Design the base of a toy robot, between its two drive pods. Datum: the floor at the robot's middle; x forward, z up, in mm.

- Four LR6 cells (14.5 x 50.5 at most), changed from below; the door's screw is at (-41, 0).
- Two 130 motors (20.1 across, 15.1 over flats, 25 long) lie crosswise at x -10.7, z 32.25, their front faces at y ±31.5. One clamp, screwed down at (-10.7, 0), z 39.8, holds both.
- The pods bear on y ±31.5. Their lugs are screwed up against z 10.5 at x -41 and 33, y ±24.5, and down at (2.4, ±26.5), where 2.5 thick lugs end flush with z 40.
- The torso sits on z 40, with screws at (43.8, ±25) and (-20.3, 0).
- A gearbox stands on z 23.6; its lug is screwed down at (2.4, 19.5), z 31.4.
- The bucket's two plugs, 9.84 x 6.64 at the top, narrowing by 0.6° a side, and 9 long, enter from above at x -41, y ±12.5. Between them its hook, 8 wide with its front face at x -44.8, must catch forward under a face at z 22.
- A slide switch, 12.7 x 6.9 x 8, is worked from below.

It carries a 0.6 kg robot and 100 g in the bucket. 100,000 a year.

Pods, torso, gearbox and bucket all fasten to this piece, so I make it one ABS injection moulding, parted at the deck at z 23.6. The battery bay opens downward and the motor room upward, so both draw straight.

The bay is 59 mm wide for four cells at 14.7 mm pitch. It is 57.5 mm long: a 50.3 mm cell, a 5 mm spring and two contacts. Rails beside the plus contacts stand 0.45 mm above the contact's pip. A cell's nub reaches past them; a reversed cell's flat end does not, so it makes no contact.

Upright 1.2 mm ribs, cut to the motors' shape, cradle them above the deck. The torso's screws come up from below, through two piers and a rear post, so no head shows from above. The bucket's sockets are 9 mm deep, to take its plugs fully.

The tub's outer walls are 1.8 mm thick at the deck and, with draft on both faces, 1.46 mm at the rim. Most inside corners are rounded, but not those at the bay's ends, where the flat contacts must seat.

The part in FreeCAD (millimetres):

```python
"""Chassis."""

import FreeCAD as App
import Part
from FreeCAD import Vector
from math import acos, asin, cos, radians, sin, tan

WALL, RIB = 1.6, 1.2
DRAFT, LEAST_DRAFT, SHUT_OFF = 1, 0.6, 4  # the last on edges along which one half of the mould shuts on the other
CORNER, ROOT = 0.8, 0.4  # radii inside: between walls, and at the roots of ribs and bosses
BIG = dict(d=2.6, pilot=2.1, clear=2.9, boss=5.4, well=5.5)  # tapping screws of the body
SMALL = dict(d=2.2, pilot=1.7, clear=2.5, boss=4.8, well=4.8)  # tapping screws of the pods' upper lugs
BODY_Y = 31.5
CHASSIS_REAR, TUB_REAR, CHASSIS_FRONT, CHASSIS_WALL = -49.8, -25.5, 49.2, 1.8
DOOR_Z, SILL_Z, ROOF_Z, RIM_Z = 5.4, 10.5, 22, 40
DECK_Z = ROOF_Z + WALL
CELL_L = 50.3
CELL_PITCH = 14.7
CELL_YS = [(k - 1.5) * CELL_PITCH for k in range(4)]
CONTACT_T = 0.4
CONTACT_W = 11
END_FOOT, END_SILL, END_WINDOW = 10, 0.3, (10, 8.8)  # the two end contacts come down through the deck with their leads, onto a sill
PIP_H = 0.7
RAIL_PROUD = 1.15
CELL_SPRING = dict(wire=0.5, outer=5.4, active_coils=4, free_length=9, fitted_length=5)
BAY_REAR, BAY_Y = -32.9, 29.5
BAY_FRONT = BAY_REAR + 2 * (CONTACT_T + PIP_H) + CELL_L + CELL_SPRING["fitted_length"]
TAIL_X = -41  # the row of bucket sockets, door screw and rear pod lugs
LUG_XS, LUG_Y, LUG_T = (TAIL_X, 33), 24.5, 2.5
TOP_LUG, TOP_LUG_W = (2.4, 26.5), (5.4, 7)  # a third lug holds each pod's upper edge; its width at tip and root
EAR_TOP = 9.5
TAB_FLOOR = 6.9
LEAD_FLOOR = 15
SOCKET_Y, PLUG, PLUG_FOOT = 12.5, (10, 6.8), DECK_Z - 9
HOOK_X = -44.8
HOOK_T = 1.6
HOOK_W = 8
HOOK_BARB = 0.65
HOOK_ROOM = 0.7
PIER, REAR_POST = (43.8, 25), (-20.3, 0)
PIERS = [PIER, (PIER[0], -PIER[1])]
BODY_SEAT, CRADLE_Y = RIM_Z - 1.8, 20
SWITCH_X, SWITCH = 38, (12.7, 6.9, 8)
MOTOR_D = 20.1
MOTOR_FLATS = 15.1
MOTOR_L = 25
DRIVE_MOTOR = (-10.7, 32.25)
CLAMP_Z = DRIVE_MOTOR[1] + MOTOR_FLATS / 2
GRIP_Z = 33
CASE_LUG = (2.4, 19.5)


def slope(angle):
    return tan(radians(angle))


def rect(x0, x1, y0, y1, r=0):
    return [(x0, y0, r), (x1, y0, r), (x1, y1, r), (x0, y1, r)]


def centred(x, y, length, width, r=0):
    return rect(x - length / 2, x + length / 2, y - width / 2, y + width / 2, r)


def flipped(corners, side):
    return [(x, side * y, r) for x, y, r in corners]


def outline(corners, inset=0, least=0.2):
    """The wire of a polygon (x, y, corner radius), drawn in by inset."""
    points = [Vector(x, y, 0) for x, y, _ in corners]
    hand = sum(a.cross(b).z for a, b in zip(points, points[1:] + points[:1]))
    bends = []
    for k, here in enumerate(points):
        back, on = (points[k - 1] - here).normalize(), (points[(k + 1) % len(points)] - here).normalize()
        half, inward = acos(back.dot(on)) / 2, (back + on).normalize()
        moved = inset if on.cross(back).z * hand > 0 else -inset
        tip, r = here + inward * (moved / sin(half)), corners[k][2] and max(corners[k][2] - moved, least)
        bends.append((tip + back * (r / tan(half)), tip + inward * (r / sin(half) - r), tip + on * (r / tan(half)), r))
    edges = []
    for (start, middle, end, r), following in zip(bends, bends[1:] + bends[:1]):
        if r:
            edges.append(Part.Arc(start, middle, end).toShape())
        if (following[0] - end).Length > 1e-5:
            edges.append(Part.LineSegment(end, following[0]).toShape())
    return Part.Wire(edges)


def pad(corners, z0, z1, draft=DRAFT, inset=0):
    """Extrudes an outline from z0 to z1. It narrows on its way by the draft; a negative draft widens it."""
    start = outline(corners, inset).translated(Vector(0, 0, z0))
    if not draft:
        return Part.Face(start).extrude(Vector(0, 0, z1 - z0))
    end = outline(corners, inset + abs(z1 - z0) * slope(draft)).translated(Vector(0, 0, z1))
    return Part.makeLoft([start, end], True, True)


def turned(steps, at=((0, 0),)):
    """Revolves a profile of (diameter, z), once at each place."""
    points = [Vector(0, 0, steps[0][1]), *(Vector(d / 2, 0, z) for d, z in steps), Vector(0, 0, steps[-1][1])]
    section = Part.Face(Part.makePolygon(points + points[:1]))
    solid = section.revolve(Vector(0, 0, 0), Vector(0, 0, 1), 360)
    return [solid.translated(Vector(x, y, 0)) for x, y in at]


def boss(at, d, z0, z1, draft=LEAST_DRAFT, root=0):
    """Bosses that are d across at their free end z1, and thicker at z0, where a root radius may join them to the floor."""
    foot, under = d + 2 * abs(z1 - z0) * slope(draft), z0 - (0.1 if z1 > z0 else -0.1)
    if not root:
        return turned([(foot, z0), (d, z1)], at)
    section = outline([(0, under, 0), (foot / 2 + 1.5 * root, under, 0), (foot / 2 + 1.5 * root, z0, 0), (foot / 2, z0, root), (d / 2, z1, 0), (0, z1, 0)])
    upright = Part.Face(section.rotated(Vector(0, 0, 0), Vector(1, 0, 0), 90))
    solid = upright.revolve(Vector(0, 0, 0), Vector(0, 0, 1), 360)
    return [solid.translated(Vector(x, y, 0)) for x, y in at]


def hole(at, d, z0, z1):
    return turned([(d, z0), (d, z1)], at)


def bore(at, d, mouth, floor):
    """Drafted holes with a lead-in, d across at their floor."""
    lead, wide = 0.3 if floor > mouth else -0.3, d + 2 * abs(floor - mouth) * slope(LEAST_DRAFT)
    return turned([(wide + 0.6, mouth), (wide, mouth + lead), (d, floor)], at)


def pilot(at, screw, mouth, floor):
    """Drafted holes for tapping screws; they have the pilot's size 4 mm in."""
    return bore(at, screw["pilot"] - 2 * (abs(floor - mouth) - 4) * slope(LEAST_DRAFT), mouth, floor)


def well(at, screw, mouth, bearing_z, through):
    """A drafted counterbore for a screw's head, and its clearance hole."""
    return boss(at, screw["well"], mouth, bearing_z) + hole(at, screw["clear"], bearing_z, through)


def edges_at(part, level):
    return [e for e in part.Edges if abs(e.BoundBox.ZMin - level) < 0.01 and abs(e.BoundBox.ZMax - level) < 0.01]


def roots(part):
    """The sharp inside corners in which a rib or wall meets the floor around it."""
    floors = [face for face in part.Faces if len(face.Wires) == 2]
    return [edge for floor in floors for wire in floor.Wires if not wire.isSame(floor.OuterWire) for edge in wire.Edges]


def room(corners, floor, mouth, draft=LEAST_DRAFT, inset=0, r=CORNER):
    """A pocket that widens from its floor, which is rounded into its walls."""
    core = pad(corners, floor, mouth, -draft, inset)
    return core.makeFillet(r, edges_at(core, floor))


def rooted(corners, z0, z1, draft=LEAST_DRAFT, inset=0, r=ROOT):
    """A rib or wall whose root at z0 is rounded into the floor."""
    standing = pad(corners, z0, z1, draft, inset)
    standing = standing.fuse(pad(corners, z0, z0 - (0.1 if z1 > z0 else -0.1), 0, inset - 1.5 * r))
    return standing.makeFillet(r, roots(standing))


def motor_section(x, z, play=0):
    """The lower half of the 130 motor's can seen along its shaft, with the flat below."""
    r = MOTOR_D / 2 + play
    flat = asin(MOTOR_FLATS / 2 / r)

    def rim(way, angle):
        return Vector(x + way * r * cos(angle), 0, z - r * sin(angle))

    return Part.Face(Part.Wire([
        Part.Arc(rim(-1, 0), rim(-1, flat / 2), rim(-1, flat)).toShape(),
        Part.LineSegment(rim(-1, flat), rim(1, flat)).toShape(),
        Part.Arc(rim(1, flat), rim(1, flat / 2), rim(1, 0)).toShape(),
        Part.LineSegment(rim(1, 0), rim(-1, 0)).toShape(),
    ]))


def chassis_plan(rear):
    return [(rear, -BODY_Y, 4), (CHASSIS_FRONT, -BODY_Y, 9), (CHASSIS_FRONT, BODY_Y, 9), (rear, BODY_Y, 4)]


BRIDGE_W = CELL_PITCH + CONTACT_W
BRIDGES, END_YS = [(BAY_REAR, 1, -CELL_PITCH), (BAY_REAR, 1, CELL_PITCH), (BAY_FRONT, -1, 0)], (CELL_YS[0], CELL_YS[3])
TAB_X, TAB_L, TAB_W, RAIL_FOOT = BAY_FRONT + 1.45, 1.7, 3.4, 9  # the door's tabs lie on ledges from TAB_X on
TAB_WINDOWS = [rect(TAB_X - 0.2, TAB_X + TAB_L + 0.6, y - TAB_W / 2 - 0.2, y + TAB_W / 2 + 0.2) for y in (-CELL_PITCH, CELL_PITCH)]
LEAD_WINDOWS = [centred(BAY_FRONT + 1.1, y, 2.2, 5) for y in END_YS]


def end_slot(y):
    """An end contact's slot, with the window through which its pip and spring come down. Under the deck it narrows to the sill."""
    (length, width), face = END_WINDOW, BAY_FRONT - CONTACT_T
    half = [(BAY_FRONT, CONTACT_W / 2, 0), (face, CONTACT_W / 2, 0), (face, width / 2, 0), (face - length, width / 2, 1)]
    sill = face - END_SILL
    core = pad([(x, y + dy, r) for x, dy, r in half + flipped(half, -1)[::-1]], END_FOOT, DECK_Z, -LEAST_DRAFT)
    corners = [(0, END_FOOT), (sill, END_FOOT), (sill - (ROOF_Z - END_FOOT) * slope(SHUT_OFF - 0.5), ROOF_Z), (0, ROOF_Z)]
    points = [Vector(x, -BAY_Y, z) for x, z in corners]
    return core.cut(Part.Face(Part.makePolygon(points + points[:1])).extrude(Vector(0, 2 * BAY_Y, 0)))


floor, motor_x, (lug_x, lug_y), rib_top = SILL_Z + WALL, DRIVE_MOTOR[0], TOP_LUG, GRIP_Z - WALL - 0.2
rear, front, side_y, r = TUB_REAR + CHASSIS_WALL, CHASSIS_FRONT - CHASSIS_WALL, BODY_Y - CHASSIS_WALL, CORNER + 0.2
post, pier_x, pier_y = 4.3, PIER[0] - 4.1, PIER[1] - 4.3
deck = [(REAR_POST[0] + post, post, 4), (rear, post, r), (rear, side_y, 2.2), (pier_x - 3, side_y, 2.2)]  # left halves of the two rooms, round the rear post and a pier
nose = [(BAY_FRONT + CHASSIS_WALL, side_y, 2.2), (pier_x, side_y, r), (pier_x, pier_y, 2), (front, pier_y, r)]

chassis = pad(chassis_plan(CHASSIS_REAR), DECK_Z, DOOR_Z, LEAST_DRAFT)
chassis = chassis.cut(room(rect(BAY_FRONT + 1.9, 60, -40, 40), SILL_Z, 0, DRAFT))
chassis = chassis.cut(pad(rect(-60, BAY_REAR - 1.9, -40, 40), SILL_Z, 0, -DRAFT))
chassis = chassis.fuse(pad(chassis_plan(TUB_REAR), DECK_Z, RIM_Z, LEAST_DRAFT))
# the rear wall is rounded into the tail
rear_wall = rooted(chassis_plan(TUB_REAR), DECK_Z, RIM_Z, r=CORNER)
rear_wall = rear_wall.common(pad(rect(CHASSIS_REAR, TUB_REAR + 4, 1 - BODY_Y, BODY_Y - 1), ROOF_Z, RIM_Z, 0))
chassis = chassis.fuse(rear_wall).removeSplitter()
chassis = chassis.cut(room(deck + flipped(deck, -1)[::-1], DECK_Z, RIM_Z))
chassis = chassis.cut(room(nose + flipped(nose, -1)[::-1], floor, RIM_Z, inset=(DECK_Z - floor) * slope(LEAST_DRAFT)))

# battery bay, with rails for the contacts and ribs between the cells
bay = pad(rect(BAY_REAR, BAY_FRONT, -BAY_Y, BAY_Y), ROOF_Z, 0, -LEAST_DRAFT)  # the contacts seat in the corners at its ends
bay = bay.makeFillet(CORNER, [e for e in edges_at(bay, ROOF_Z) if e.BoundBox.YLength < 0.01])
chassis = chassis.cut(bay)
chassis = chassis.cut(pad(rect(BAY_REAR - 3, BAY_REAR + 1, -BAY_Y - 0.15, BAY_Y + 0.15), DOOR_Z + WALL, 0, 0))
for x, way, spans in ((BAY_REAR, 1, [(-3.2, 3.2)]), (BAY_FRONT, -1, [(-17.9, -11.5), (11.5, 17.9)])):
    for y0, y1 in spans + [(-BAY_Y - 1, -26.2), (26.2, BAY_Y + 1)]:
        chassis = chassis.fuse(pad(rect(x - way, x + way * (CONTACT_T + RAIL_PROUD), y0, y1), ROOF_Z, RAIL_FOOT, LEAST_DRAFT))
for x, way, y in BRIDGES:
    chassis = chassis.cut(pad(rect(x, x + way * CONTACT_T, y - BRIDGE_W / 2, y + BRIDGE_W / 2), ROOF_Z, 0, -LEAST_DRAFT))
for y in END_YS:
    chassis = chassis.fuse(pad(rect(BAY_FRONT - CONTACT_T - END_SILL, BAY_FRONT + 1, y - CONTACT_W / 2, y + CONTACT_W / 2), ROOF_Z, RAIL_FOOT, LEAST_DRAFT))
    chassis = chassis.cut(end_slot(y))
for y in (-CELL_PITCH, 0, CELL_PITCH):
    chassis = chassis.fuse(rooted(rect(-15, 17, y - 0.55, y + 0.55), ROOF_Z, ROOF_Z - 3))
for y in (-CELL_PITCH, CELL_PITCH):
    chassis = chassis.fuse(pad(rect(BAY_FRONT + 1, TAB_X + TAB_L + 1.8, y - TAB_W, y + TAB_W), SILL_Z, DOOR_Z))
    chassis = chassis.cut(pad(rect(BAY_FRONT - 0.5, TAB_X, y - TAB_W / 2 - 0.2, y + TAB_W / 2 + 0.2), RAIL_FOOT, 0, -LEAST_DRAFT))
for tab, lead in zip(TAB_WINDOWS, LEAD_WINDOWS):  # windows for the door's tabs and for the leads
    chassis = chassis.cut(pad(tab, TAB_FLOOR, DECK_Z, -LEAST_DRAFT))
    chassis = chassis.cut(pad(lead, LEAD_FLOOR, DECK_Z, -LEAST_DRAFT))

# tail: sockets for the bucket, bosses for the door and the pods
tail = (CHASSIS_REAR + CHASSIS_WALL, BAY_REAR - CHASSIS_WALL)
chassis = chassis.cut(room(rect(*tail, -SOCKET_Y - 10, SOCKET_Y + 10, 2), PLUG_FOOT, 0, inset=(PLUG_FOOT - ROOF_Z) * slope(LEAST_DRAFT)))
for y0, y1 in ((-BAY_Y, -SOCKET_Y - 5), (5 - SOCKET_Y, SOCKET_Y - 5), (SOCKET_Y + 5, BAY_Y)):
    chassis = chassis.cut(room(rect(*tail, y0, y1, 2), ROOF_Z, 0))
for side in (-1, 1):
    chassis = chassis.cut(pad(centred(TAIL_X, side * SOCKET_Y, *PLUG, 1.5), DECK_Z, PLUG_FOOT, LEAST_DRAFT))
chassis = chassis.cut(pad(rect(HOOK_X - HOOK_T - HOOK_BARB - HOOK_ROOM, HOOK_X + 0.1, -HOOK_W / 2 - 0.4, HOOK_W / 2 + 0.4), ROOF_Z - CORNER, DECK_Z, LEAST_DRAFT))
for at, end, top in (([(TAIL_X, 0)], EAR_TOP, ROOF_Z), ([(TAIL_X, -LUG_Y), (TAIL_X, LUG_Y)], SILL_Z, ROOF_Z)):
    chassis = chassis.fuse(boss(at, BIG["boss"], top, end, root=ROOT))
    chassis = chassis.cut(pilot(at, BIG, end, top))
front_lugs = [(LUG_XS[1], -LUG_Y), (LUG_XS[1], LUG_Y)]
chassis = chassis.fuse(boss(front_lugs, BIG["boss"], floor, 20, root=ROOT))
chassis = chassis.cut(pilot(front_lugs, BIG, SILL_Z, 18.5))

# power switch
switch = centred(SWITCH_X, 0, SWITCH[1] + 0.2, SWITCH[0] + 0.2)
chassis = chassis.fuse(rooted(switch, floor, floor + 6, DRAFT, inset=-1.4))
chassis = chassis.cut(pad(switch, floor, floor + 6, -LEAST_DRAFT))
chassis = chassis.cut(pad(centred(SWITCH_X, 0, 4, 9, 0.5), SILL_Z, floor, 0))

# the torso's screws, in the piers and the rear post
chassis = chassis.cut(well(PIERS, BIG, SILL_Z, BODY_SEAT, RIM_Z))
chassis = chassis.cut(well([REAR_POST], BIG, ROOF_Z, BODY_SEAT, RIM_Z))

# cradles of the drive motors
for side in (-1, 1):
    chassis = chassis.fuse(rooted(rect(TUB_REAR + 1, lug_x + 2.3, side * CRADLE_Y - RIB / 2, side * CRADLE_Y + RIB / 2), DECK_Z, rib_top))
    chassis = chassis.fuse(rooted(centred(motor_x, side * (BODY_Y - MOTOR_L - 0.7), 8, RIB), DECK_Z, DRIVE_MOTOR[1] - 3.6))
    can = motor_section(*DRIVE_MOTOR, 0.1).translated(Vector(0, side * 10, 0))
    chassis = chassis.cut(can.extrude(Vector(0, side * 25, 0)))
    chassis = chassis.cut(pad(centred(motor_x, side * 22.5, MOTOR_D + 0.2, 25), DRIVE_MOTOR[1], RIM_Z, -DRAFT))

# bosses for the pods' upper lugs, tied to the wall and to the cradles
for side in (-1, 1):
    chassis = chassis.fuse(boss([(lug_x, side * lug_y)], SMALL["boss"], DECK_Z, RIM_Z - LUG_T))
    chassis = chassis.fuse(pad(rect(lug_x - WALL / 2, lug_x + WALL / 2, side * lug_y, side * (BODY_Y - 1)), RIM_Z - LUG_T, DECK_Z, -LEAST_DRAFT))
    chassis = chassis.fuse(pad(rect(lug_x - WALL / 2, lug_x + WALL / 2, side * CRADLE_Y, side * lug_y), rib_top, DECK_Z, -LEAST_DRAFT))
    chassis = chassis.cut(pad(centred(lug_x, side * BODY_Y, TOP_LUG_W[1] + 0.4, 5), RIM_Z - LUG_T, RIM_Z))
    chassis = chassis.cut(pilot([(lug_x, side * lug_y)], SMALL, RIM_Z - LUG_T, DECK_Z + 2))
for at, top in (((motor_x, 0), CLAMP_Z), (CASE_LUG, GRIP_Z - WALL)):
    chassis = chassis.fuse(boss([at], BIG["boss"], DECK_Z, top, root=ROOT))
    chassis = chassis.cut(pilot([at], BIG, top, DECK_Z))

result = chassis.removeSplitter()
Part.show(result)
```
